Inside the hoist's reducer, one shaft takes torque from a gear that sits on it and hands it on to the drum's gear. Design that shaft, pinion included; it passes 330 N m, and half as much again at starts.

Datum is the housing's joint plane. Ball bearings, 35 × 80 × 21, have their inner faces at −55 and +55. The incoming gear has a 42 bore and lies from −48 to −16, with a key 12 × 8 × 28; it is pressed on from the negative end. The drum's gear has 69 straight teeth of module 4 at 20°, lies from +2 to +48, and its centre is 176 away. Oil bath, about 150 rpm, twelve a year.

The centre distance asks for 2 × 176/4 − 69 = 19 teeth. At a root diameter of 66 the pinion is best cut from the shaft itself, which saves a joint at its most loaded place.

The teeth carry 330/0.038 = 8.7 kN, about 150 MPa in bending over the mating gear's 46 mm. That and the wear call for 16MnCr5: turned, hobbed and case-hardened, with ground bearing seats. The teeth run from 0 to 50 and overlap the mating gear by 2 at each end.

A 50 collar from −16 to 0 stops the incoming gear. On the pinion's other side the shaft is 44. Both are below the tooth root, so the hob runs out freely.

The gear's seat is 42.04, a press fit backed by the key. The bearing seats are 35.016.

The model, in CadQuery:

```python
"""Third pinion."""

from math import acos, cos, degrees, pi, radians, sin, tan
import cadquery as cq

WIDTH, HEIGHT, DEPTH = 12, 8, 5  # DIN 6885: width, height, depth in the shaft
KEY_L = 28
PRESS = 0.04
SEAT = 0.016
MODULE, TEETH = 4, 19
PINION_Z = (0, 50)
WHEEL_Z, BORE = (-48, -16), 42
BACKLASH = 0.1  # of the module; it leaves room for what the quench distorts
CASE_ROOM = 55
EDGE = 0.5


def polar(r, angle):
    return (r * cos(radians(angle)), r * sin(radians(angle)))


def tooth_gap(module, teeth, height):
    """A gap between 20 degree involute teeth, centred on +x."""
    pitch = module * teeth / 2
    base, root, tip = pitch * cos(radians(20)), pitch - 1.25 * module, pitch + 1.2 * module

    def half_gap(r):
        roll = acos(min(base / r, 1))
        return degrees((pi + BACKLASH) * module / (4 * pitch) + tan(roll) - roll - tan(radians(20)) + radians(20))

    radii = [base + (tip - base) * (k / 5) ** 1.5 for k in range(6)]
    right = [polar(r, -half_gap(r)) for r in radii]
    left = [polar(r, half_gap(r)) for r in reversed(radii)]
    return (
        cq.Workplane("XY")
        .moveTo(*polar(root, -half_gap(base)))
        .lineTo(*right[0])
        .spline(right[1:], includeCurrent=True)
        .lineTo(*left[0])
        .spline(left[1:], includeCurrent=True)
        .lineTo(*polar(root, half_gap(base)))
        .close()
        .extrude(height)
        .edges("|Z").edges("<X").fillet(0.45 * module)
    )


def tip_d(module, teeth):
    return module * (teeth + 2)


def step(d, z0, z1, ends):
    """A cylindrical step with a lead-in chamfer on its free ends."""
    return (
        cq.Workplane("XY", origin=(0, 0, z0))
        .circle(d / 2).extrude(z1 - z0)
        .faces(ends).edges().chamfer(EDGE)
    )


shaft = (
    step(35 + SEAT, -76, -CASE_ROOM, "<Z")
    .union(step(BORE + PRESS, -CASE_ROOM, WHEEL_Z[1], "<Z"))
    .union(step(50, WHEEL_Z[1], PINION_Z[0], "<Z"))
    .union(step(tip_d(MODULE, TEETH), PINION_Z[0], PINION_Z[1], "<Z or >Z"))
    .union(step(44, PINION_Z[1], CASE_ROOM, ">Z"))
    .union(step(35 + SEAT, CASE_ROOM, 76, ">Z"))
)

# The gaps, with a tooth on +x
gap = tooth_gap(MODULE, TEETH, PINION_Z[1] - PINION_Z[0]).translate((0, 0, PINION_Z[0]))
gaps = cq.Workplane("XY").polarArray(0, 180 / TEETH, 360, TEETH).eachpoint(gap.val())
shaft = shaft.cut(gaps)

# A DIN 6885 A seat on the +x side of the shaft
key_seat = (
    cq.Workplane("YZ", origin=(BORE / 2 - DEPTH, 0, sum(WHEEL_Z) / 2))
    .slot2D(KEY_L, WIDTH, 90)
    .extrude(HEIGHT)
)

result = shaft.cut(key_seat)
```
